Foot-end cover of a 63 mm cylinder at 160 bar, nine a year, outdoors. Datum: cylinder axis at the foot housing's end; z toward the rod, x toward the manifold.

- Housing: 100 mm square, with a 92 mm round seat 5 deep.
- Four M12 screws from the foot at (±13, ±34), ending at z = 28.
- Barrel: 75.9 mm outside, O-ring 8 mm from its end, which stands at z = 100.
- Four M12 tie rods on a 74 mm square, each drawn to 25 kN.
- Piston: stops at z = 100; its 45.4 mm boss reaches 18 mm further.
- Position probe: M18 × 1.5, on the axis from below.
- Manifold: flat at x = 50, oil at z = 78, M8 screws at y = ±21, z = 15 and 93.
- Two 25 mm guide rods at (−60, ±59), in bushes 32 × 40 with 5 mm wipers at both mouths.
- Guard: flat at x = −81, M6 screws at y = ±28, z = 92.5.

Everything at this end of the cylinder locates on the cover, so barrel seat and guide seats must be true to each other. I mill it from one block of C45 and bore them in one set-up.

The body is 100 mm square to match the housing and 120 mm long, which gives the barrel a seat 20 mm deep. A 4 mm spigot centres the housing. Ears for the guide rods exist only from z = 65 to 120, enough for a bush and two wipers, with 5 mm of wall round the 32 mm seats.

A recess 46 mm wide and 30 mm deep takes the piston's boss. At the stop the boss ends at z = 82, and the 8 mm oil way opens from 74 to 82, so oil still gets under the piston.

Tie rod threads leave at least 7 mm of steel to the barrel's seat. The seat has a 20° lead-in for the O-ring, and the probe's port a 15° cone for its seal.

CAD program (build123d, mm):

```python
"""Rear cover."""

import math
from typing import NamedTuple
from build123d import *

class Thread(NamedTuple):
    d: float
    pitch: float
    core: float


M6 = Thread(6, 1, 5)
M8 = Thread(8, 1.25, 6.8)
M10 = Thread(10, 1.5, 8.5)
M12 = Thread(12, 1.75, 10.2)
M18F = Thread(18, 1.5, 16.5)
COUNTERBORE = {M8: (15, 9), M10: (18, 10.5), M12: (20, 13)}
DRILL_POINT, POINTED_DRILLS = 140, 25  # wider drills are flat-bottomed
LEAD_IN = 0.8
RING_LEAD_IN, PORT_CONE = (2.5, 20), (3.4, 15)  # length and slope: for O-rings, ISO 3601-2; at a port's mouth, ISO 6149-1
UP, DOWN = (0, 0, 1), (0, 0, -1)
PLUS_X = (1, 0, 0)
MINUS_X = (-1, 0, 0)
STANDING = (Align.CENTER, Align.CENTER, Align.MIN)


class Holes(NamedTuple):
    """Like holes that enter at spots and run along way."""
    kind: str
    spots: list
    way: tuple
    d: float
    depth: float
    thread: Thread = None
    thread_depth: float = 0
    slope: float = 0


def drilled(spots, way, d, depth):
    return Holes("drilled", spots, way, d, depth)


def tapped(spots, way, thread, thread_depth, depth=None):
    return Holes("tapped", spots, way, thread.core, depth or math.ceil(thread_depth + 3 * thread.pitch), thread, thread_depth)


def recessed(spots, way, d, depth):
    """Flat-bottomed."""
    return Holes("recessed", spots, way, d, depth)


def fitted(spots, way, d, depth):
    """H7, flat-bottomed or through, with a lead-in."""
    return Holes("fitted", spots, way, d, depth)


def coned(spots, way, d, depth, slope):
    """Narrows to d."""
    return Holes("coned", spots, way, d, depth, slope=slope)


def sealed(spots, way, d, depth):
    """H7, for a spigot that carries an O-ring."""
    return [fitted(spots, way, d, depth), coned(spots, way, d, *RING_LEAD_IN)]


def point_length(d):
    return d / 2 / math.tan(math.radians(DRILL_POINT / 2)) if d <= POINTED_DRILLS else 0


def flare(length, slope):
    """What a cone gains in radius."""
    return length * math.tan(math.radians(slope))


def cut_holes(table):
    for holes in table:
        r, depth = holes.d / 2, holes.depth
        wall = [(r, 0), (r, depth), (0, depth + (0 if holes.kind in ("recessed", "fitted", "coned") else point_length(holes.d)))]
        if holes.kind == "tapped":
            full = holes.thread_depth
            wall[:2] = [(holes.thread.d / 2, 0), (holes.thread.d / 2, full), (r, full)] + [(r, depth)] * (depth > full)
        if holes.kind in ("fitted", "reamed"):
            wall[:1] = [(r + LEAD_IN, 0), (r, LEAD_IN)]
        if holes.kind == "coned":
            wall[0] = (r + flare(depth, holes.slope), 0)
        cutter = Solid.revolve(Face(Wire.make_polygon([(0, 0, 0), *((x, 0, z) for x, z in wall)])), 360, Axis.Z)
        with Locations(*(Plane(spot, z_dir=holes.way) for spot in holes.spots)):
            add(cutter, mode=Mode.SUBTRACT)


def step(d, z0, z1, mode=Mode.ADD):
    """A round step on the z axis."""
    with Locations((0, 0, z0)):
        Cylinder(d / 2, z1 - z0, align=STANDING, mode=mode)


def rims(part, *circles):
    """The round edges at (diameter, z)."""
    edges = part.edges().filter_by(GeomType.CIRCLE)
    return [e for e in edges for d, z in circles if abs(e.radius - d / 2) < 0.005 and (e.arc_center - Vector(0, 0, z)).length < 0.005]


def corners(sketch, *points):
    return [v for v in sketch.vertices() for x, y in points if math.hypot(v.X - x, v.Y - y) < 0.01]


def both_x(*points):
    return [(s * p[0], *p[1:]) for p in points for s in (-1, 1)]


def both_y(*points):
    return [(p[0], s * p[1], *p[2:]) for p in points for s in (-1, 1)]


def at_z(points, z):
    return [(x, y, z) for x, y in points]


def about_x(half):
    """A whole outline from the half that lies above the x axis."""
    return [(x, -y) for x, y in half] + half[::-1]


CLEVIS_THROAT = 50
SQUARE = 100
SQUARE_R = 10
SPIGOT_SEAT, SPIGOT_H = 92, 4  # the seat cleans up the widest hollow section
SPIGOT_D = SPIGOT_SEAT - 0.1
FOOT_SCREWS, FOOT_SCREW_L = both_y(*both_x((13, 34))), 280  # clevis and housing come off the closed cylinder, to change the probe
TIE = 37  # half the tie rods' square
TIE_RODS = both_y(*both_x((TIE, TIE)))
TIE_DEPTH = 18
REAR_AT, REAR_L, REAR_EAR_L, REAR_SEAT = 315, 120, 55, 20
BARREL_SEAT = 76
REAR_RECESS = (46, 30)
PROBE_THREAD = 25
GUIDE_BUSH_D = 32
GUIDE_BUSH_L = 40
GUIDE_FREE = 27
WIPER_SEAT = 5
INNER_GUIDES = both_y((-60, 59))
EAR_R = 21
EAR_BACK, EAR_SIDE, EAR_FRONT = INNER_GUIDES[1][0] - EAR_R, INNER_GUIDES[1][1] + EAR_R, -36
GUARD_SCREW_Y = 28
GUARD_THREAD = 13
MANIFOLD_AT = 385
SENSOR_Z = 8
MANIFOLD_SCREWS = [(y, z) for z in (-55, 23) for y in (-21, 21)]
OIL_WAY = 8


def guide_bores(top, length):
    """Wiper and bush from above, and a second wiper from below."""
    spots = at_z(INNER_GUIDES, top)
    return [fitted(spots, DOWN, GUIDE_BUSH_D, WIPER_SEAT + GUIDE_BUSH_L), recessed(spots, DOWN, GUIDE_FREE, length), fitted(at_z(INNER_GUIDES, top - length), UP, GUIDE_BUSH_D, WIPER_SEAT)]


def guard_screws(x, z):
    return both_y((x, GUARD_SCREW_Y, z))


def ear_outline(side):
    """The half outline of the ears that hold the inner guide rods, on a cover whose side is at y = side."""
    return [(EAR_BACK, EAR_SIDE), (EAR_FRONT, EAR_SIDE), (EAR_FRONT + EAR_SIDE - side, side)]


REAR_GUARD_Z = REAR_L - REAR_EAR_L / 2
FOOT_SCREW_AT = CLEVIS_THROAT + COUNTERBORE[M12][1]
REAR_COVER_HOLES = [
    *sealed([(0, 0, REAR_L)], DOWN, BARREL_SEAT, REAR_SEAT),
    recessed([(0, 0, REAR_L - REAR_SEAT)], DOWN, *REAR_RECESS),
    *guide_bores(REAR_L, REAR_EAR_L),
    tapped(at_z(TIE_RODS, REAR_L), DOWN, M12, TIE_DEPTH + 3),
    tapped(at_z(FOOT_SCREWS, -SPIGOT_H), UP, M12, FOOT_SCREW_AT + FOOT_SCREW_L - REAR_AT + SPIGOT_H + 3),
    tapped([(0, 0, -SPIGOT_H)], UP, M18F, PROBE_THREAD + 3, SPIGOT_H + REAR_L - REAR_SEAT - REAR_RECESS[1] + 1),  # position probe
    coned([(0, 0, -SPIGOT_H)], UP, M18F.d, *PORT_CONE),
    drilled([(SQUARE / 2, 0, MANIFOLD_AT + SENSOR_Z - REAR_AT)], MINUS_X, OIL_WAY, SQUARE / 2 - REAR_RECESS[0] / 2 + 2),
    tapped([(SQUARE / 2, y, MANIFOLD_AT + z - REAR_AT) for y, z in MANIFOLD_SCREWS], MINUS_X, M8, 22),
    tapped(guard_screws(EAR_BACK, REAR_GUARD_Z), PLUS_X, M6, GUARD_THREAD),
]

with BuildPart() as part:
    with BuildSketch():
        RectangleRounded(SQUARE, SQUARE, SQUARE_R)
    extrude(amount=REAR_L)
    with BuildSketch(Plane.XY.offset(REAR_L - REAR_EAR_L)) as ears:
        Polygon(*about_x(ear_outline(SQUARE / 2) + [(SQUARE / 2 - SQUARE_R, SQUARE / 2)]), align=None)
        fillet(corners(ears, *both_y((EAR_BACK, EAR_SIDE))), EAR_R)
        fillet(corners(ears, *both_y(*ear_outline(SQUARE / 2)[1:])), 16)
    extrude(amount=REAR_EAR_L)
    step(SPIGOT_D, -SPIGOT_H, 0)
    chamfer(rims(part, (SPIGOT_D, -SPIGOT_H)), LEAD_IN)
    cut_holes(REAR_COVER_HOLES)

result = part.part
```
